A small turn of this shaft opens a circuit breaker. Distances run along it from the mechanism's middle, left negative.
- Two needle bearings without inner rings, for 8 mm, from 43 to 51 mm on both sides; the walls' inner faces are at 43 mm.
- In the middle a 5 mm thick pawl pushes rearward with 0.39 kN in a short circuit. Its face is 5.05 mm in front of the axis, its tip 0.4 mm below. The set shaft must block it; turned 12.5°, it must let it pass beneath.
- Releases act on 3 mm cross pins at -59.5, -30.5, -10 and 66 mm, level when tripped.
- A loose catch, bore 10.1 mm, from 33.8 to 35.8 mm, is kept and lifted by like pins at 32.1 and 37.5 mm.
- In a short circuit the release at -59.5 mm gives 650 N mm.
- 2,000 a year.

Friction under the pawl resists every trip, and it grows with the shaft's radius. At 10 mm diameter it is about 0.15 x 390 N x 5 mm = 290 N mm, less than half of the 650 available.

In the middle the shaft is milled to its axis over 7 mm, 1 mm more than the pawl on each side. Set, the flat leans 12.5° and its front edge drops 1.1 mm, so it catches 0.7 mm of the pawl. The pawl pushes along the flat, where the half round is stiffest: 390 N x 94 mm / 4 / 49 mm³ = 187 MPa.

The needles run on the shaft itself, and the pawl bears close to a sharp edge. So it is turned from 16MnCr5, case-hardened to 60 HRC and ground on its 8 mm races. The 10 mm body is 85.6 mm long, which leaves 0.2 mm to each wall. Six drilled 3 mm holes, parallel to the flat, take the pins.

The part in FreeCAD (millimetres):

```python
"""Trip shaft, drawn as it stands when tripped: z runs along its axis from the mechanism's middle to the right, x to the rear, y up."""

import FreeCAD as App
import Part
from FreeCAD import Vector


def grown(span, by):
    return (span[0] - by, span[1] + by)


FLOAT = 0.2  # between neighbours on a shaft
LEVER_T = 3
PLATE_T = 5
WALL_X = 43
WALL_T = 4
WALL_OUT = WALL_X + WALL_T
TRIP_NEEDLES = (8, 12, 8)
HALF_MOON_WIDE = 7
LATCH_X = 28.5
BUTTON_XS = (-14.5, 33.5)
BUTTON_WEB = (3, 6)
COIL_OFF = 12.5
UNDERVOLTAGE_COIL = (COIL_OFF - WALL_X, 47, 310)
TRIGGER_COIL = (-WALL_OUT - COIL_OFF, 47, 285)
TRIPPED_CATCH_X = LATCH_X + PLATE_T + 0.3
TRIPPED_CATCH_T = 2
CATCH_KEEPER_X, CATCH_LIFTER_X = grown((TRIPPED_CATCH_X, TRIPPED_CATCH_X + TRIPPED_CATCH_T), 1.5 + FLOAT)
INTERLOCK_X = 64.5
TRIP_PIN_XS = (BUTTON_XS[0] + sum(BUTTON_WEB) / 2, UNDERVOLTAGE_COIL[0], TRIGGER_COIL[0], INTERLOCK_X + LEVER_T / 2, CATCH_LIFTER_X)


def holes(span, d, *centres):
    """Cylinders along x, at each (y, z) centre."""
    return [Part.makeCylinder(d / 2, span[1] - span[0], Vector(span[0], y, z), Vector(1, 0, 0)) for y, z in centres]


def turned(*steps, start=0, lead=0.4):
    """Stacks (diameter, length) steps along z, from start upward, with both ends chamfered."""
    z, cylinders = start, []
    for d, long in steps:
        cylinders.append(Part.makeCylinder(d / 2, long, Vector(0, 0, z)))
        z += long
    shape = cylinders[0].multiFuse(cylinders[1:]).removeSplitter()
    ends = [e for e in shape.Edges if min(abs(e.CenterOfMass.z - start), abs(e.CenterOfMass.z - z)) < 0.01]
    return shape.makeChamfer(lead, ends)


journal = WALL_X - FLOAT
shaft = turned((TRIP_NEEDLES[0], 22), (10, 2 * journal), (TRIP_NEEDLES[0], 28), start=-journal - 22)
shaft = shaft.cut(Part.makeBox(12, 6, HALF_MOON_WIDE, Vector(-6, -6, -HALF_MOON_WIDE / 2)))
shaft = shaft.cut(holes((-6, 6), 3, *[(0, x) for x in (*TRIP_PIN_XS, CATCH_KEEPER_X)]))

result = shaft
Part.show(result)
```
